Dirty water from a mop's wringer collects in a bent steel trough. One end of the trough meets a removable plastic cheek, which comes off each time the sponge is changed. The joint has to be watertight again afterwards, without any care from the cleaner.

- The cheek has a groove 2 mm wide and 5 mm deep, with round ends.
- The groove's middle line, from the trough's front edge, runs through (0, 0), (4, −9), (21, −9), (46, 6) and (46, 31) mm, rearward and up. Its bends have a middle radius of 2.25 mm.
- The trough's 1.5 mm edge follows the same line and stops 2.2 mm short of the groove's floor.
- Water depth is a few millimetres, with grit and cleaning agent.
- One per robot, 300 robots a year.

The trough's edge can do the sealing if something soft lies at the bottom of the groove. Closed-cell foam is soft enough for a thin edge to sink into, and takes up no dirty water.

The space left under the edge is 2.2 mm. A strip 3 mm thick is squeezed by 0.8 mm, about a quarter. That leaves room for small errors in the trough's length, and the foam should recover when the cheek comes off.

In plan the strip has the groove's own shape, bends and round ends included, so it fills the groove from wall to wall and leaves no way round the edge. Cutting this outline from 3 mm sheet by laser gives the bends directly; a straight cord would have to be pushed round three tight corners. It is glued to the groove's floor, so it comes away with the cheek and can't be lost.

The model, in CadQuery:

```python
"""Trough seal. In the outer cheek's groove; the trough's end squeezes it by a quarter.

The origin is the robot's, on the floor under the middle of its drive axle: x runs to the left, y rearward, z up.
The trough's front edge lies at y = 240, z = 18, and the groove's floor at x = 200.
"""

import cadquery as cq

STUB_STEP = 2
SHEET_SS = 1.5
MOP_HALF = 193
TRAY_LINE, TRAY_GROOVE = [(240, 18), (244, 9), (261, 9), (286, 24), (286, 49)], (2, 3)
TROUGH_SEAL = (3, 5)
CHEEK_X = MOP_HALF + STUB_STEP


def shifted(points, by):
    """The corners of an open line, moved to the left of it."""
    line = [cq.Vector(*p) for p in points]
    runs = [(q - p).normalized() for p, q in zip(line, line[1:])]
    out = []
    for p, a, b in zip(line, runs[:1] + runs, runs + runs[-1:]):
        q = p + cq.Vector(0, 0, 1).cross(a + b) * (by / (1 + a.dot(b)))
        out.append((q.x, q.y))
    return out


def tray_groove(x0, x1):
    """The groove's shape from x0 to x1: it follows the trough's middle line, 2 mm wide and with round ends."""
    r = TRAY_GROOVE[0] / 2
    bend = SHEET_SS * 1.5
    inside, outside = shifted(TRAY_LINE, r), shifted(TRAY_LINE, -r)

    profile = cq.Workplane("YZ", origin=(x0, 0, 0)).moveTo(*outside[0])
    for p in outside[1:]:
        profile = profile.lineTo(*p)
    profile = profile.tangentArcPoint(inside[-1], relative=False)
    for p in inside[-2::-1]:
        profile = profile.lineTo(*p)
    body = profile.tangentArcPoint(outside[0], relative=False).close().extrude(x1 - x0)

    for corners, radius in ((inside[1:-1], bend - r), (outside[1:-1], bend + r)):
        for y, z in corners:
            corner = cq.selectors.NearestToPointSelector(((x0 + x1) / 2, y, z))
            body = body.edges("|X").edges(corner).fillet(radius)
    return body


result = tray_groove(CHEEK_X + TROUGH_SEAL[1] - TROUGH_SEAL[0], CHEEK_X + TROUGH_SEAL[1])
```
